Four of these drive the rubbery belts of a toy crawler, each pushed by hand onto a 3 mm hexagon axle whose end lies 8 mm beyond the belt's middle plane, the datum; it must stay on without a screw and set its own place along the axle. The belt has a pitch of about 6.5 mm and a row of windows 3.3 mm long and 3.8 mm wide, and should run at 54 mm/s with the axle at 45 rpm. The frame carries the part in 6.7 mm bores on both sides, in bosses 9.3 mm across that come within 1.0 mm of the middle plane, and clears a 13.3 mm radius for 4.7 mm to each side; toward the vehicle, the flange of the axle's bush stands 10.1 mm from the middle plane, and the hub must keep that bush in; one belt can load it with 0.15 N·m when jammed, it runs in dust without oil, and 80,000 are needed a year.

At 45 rpm, 54 mm/s asks for about 72 mm of belt a turn, which is close to eleven pitches. So it has eleven teeth on a rim of 11 mm radius. They are 2.4 mm long at the root, 3 mm wide and 1.9 mm high, and taper to leave the windows cleanly.

Acetal runs dry in the frame's bores, so the hub is its own bearing: 6.5 mm across and 9.8 mm long to each side. Toward the vehicle it ends 0.3 mm short of the bush's flange, so the bush can't come out. The bosses leave only 2 mm between them, so the web is 1.6 mm thick, and the rim widens outside them to 8.4 mm to carry the belt.

The socket grips the 3 mm bar only over the 1.5 mm next to its floor, where it is 2.91 mm across flats. The rest starts at 3.05 mm, which slides on but still drives the bar; it runs straight for 6 mm and then opens to a lead-in. Its floor lies 8 mm past the middle plane, where the axle ends, so pushing it home sets its position. A hole through the floor shows the axle's end. The mould parts through the teeth.

The grip is so short because a hand gives only about 100 N. The 0.09 mm of interference presses about 30 MPa on the flats; over 1.5 mm that is 15 mm², which at a friction of 0.2 takes about 90 N. A grip 6 mm long would have 60 mm² and take some 360 N, and a taper that began at 2.91 mm would still grip for 4 mm and add some 130 N. Acetal relaxes, but even a third of the 90 N, 30 N, holds the part on against the toy's weight of under 3 N.

The model, in CadQuery:

```python
"""Sprocket. The blind end of its socket is toward +z, away from the vehicle."""

import math
import cadquery as cq

DRAFT, FINE = 1, 0.6  # degrees: walls; ribs, bores and seats
LEAD_IN = 0.3
HEX_AF = 3
HEX_PRESS, PRESS_L = 2.91, 1.5  # the land that grips the axle, short enough to push on by hand
HEX_DRIVE = 3.05  # the rest of the socket slides on the axle and drives it
HEX_GRIP = 6  # straight length of the driving part
TRACK_Y = 42
HUB_D = 6.5
WEB = 1.6
SPROCKET_R = 11
WHEEL_HALF = 4.2
SPROCKET_HALF = 9.8
SPROCKET_TEETH, TOOTH_H, TOOTH_ROOT, TOOTH_TIP, TOOTH_HALF = 11, 1.9, 2.4, 1.3, 1.5
END_HOLE = (2.3, 3.6)  # in the floor of the sprocket's socket, which stops on the axle's end
AXLE_L = 100


def slope(length, degrees):
    return length * math.tan(math.radians(degrees))


def hexagon(across_flats, z):
    return cq.Workplane("XY", origin=(0, 0, z)).polygon(6, across_flats / math.cos(math.pi / 6))


def turned(profile):
    """Revolves (radius, height) points about the Z axis."""
    return cq.Workplane("XZ").polyline(profile).close().revolve(360, (0, 0), (0, 1))


def hexagon_socket(across_flats, floor, mouth):
    """A blind bore: a straight land at its floor, from which it opens out to a lead-in."""
    lead = HEX_AF * 0.7
    opening = floor - HEX_GRIP - mouth
    land = hexagon(across_flats, floor - HEX_GRIP).extrude(HEX_GRIP)
    flare = hexagon(across_flats + 2 * slope(opening, FINE), mouth).extrude(opening, taper=FINE)
    return land.union(flare).union(turned([(0, mouth), (lead, mouth), (0, mouth + lead)]))


def wheel_profile(radius, half_length):
    """Hub, web and rim on one side of the middle plane."""
    hub, rim = HUB_D / 2 - slope(half_length, FINE), slope(WHEEL_HALF, DRAFT)
    return [(0, half_length), (hub - LEAD_IN, half_length), (hub, half_length - LEAD_IN), (HUB_D / 2, WEB / 2), (radius - WEB, WEB / 2),
            (radius - WEB + rim, WHEEL_HALF), (radius - rim, WHEEL_HALF), (radius, 0)]


tooth = (
    cq.Workplane("XY", origin=(0, 0, -TOOTH_HALF))
    .polyline([
        (TOOTH_ROOT / 2, SPROCKET_R - 0.5), (TOOTH_ROOT / 2, SPROCKET_R), (TOOTH_TIP / 2, SPROCKET_R + TOOTH_H),
        (-TOOTH_TIP / 2, SPROCKET_R + TOOTH_H), (-TOOTH_ROOT / 2, SPROCKET_R), (-TOOTH_ROOT / 2, SPROCKET_R - 0.5),
    ])
    .close()
    .extrude(2 * TOOTH_HALF)
    .edges("|Z").edges(">Y").fillet(0.3)
)
floor, (hole, mouth) = AXLE_L / 2 - TRACK_Y, END_HOLE

half = wheel_profile(SPROCKET_R, SPROCKET_HALF)
sprocket = (
    turned([*half, *[(r, -z) for r, z in half[-2::-1]]])
    .edges("%CIRCLE").edges(cq.selectors.RadiusNthSelector(3)).fillet(0.4)  # web to rim
    .edges("%CIRCLE").edges(cq.selectors.RadiusNthSelector(-2)).fillet(0.3)  # outer edges of the rim
)
for i in range(SPROCKET_TEETH):
    sprocket = sprocket.union(tooth.rotate((0, 0, 0), (0, 0, 1), i * 360 / SPROCKET_TEETH))

sprocket = (
    sprocket
    .cut(hexagon_socket(HEX_DRIVE, floor - PRESS_L, -SPROCKET_HALF))
    .cut(hexagon(HEX_PRESS, floor - PRESS_L).extrude(PRESS_L))
    .cut(turned([(0, floor), (hole / 2, floor), (hole / 2, floor + 0.8), (mouth / 2, SPROCKET_HALF), (0, SPROCKET_HALF)]))
)

result = sprocket
```
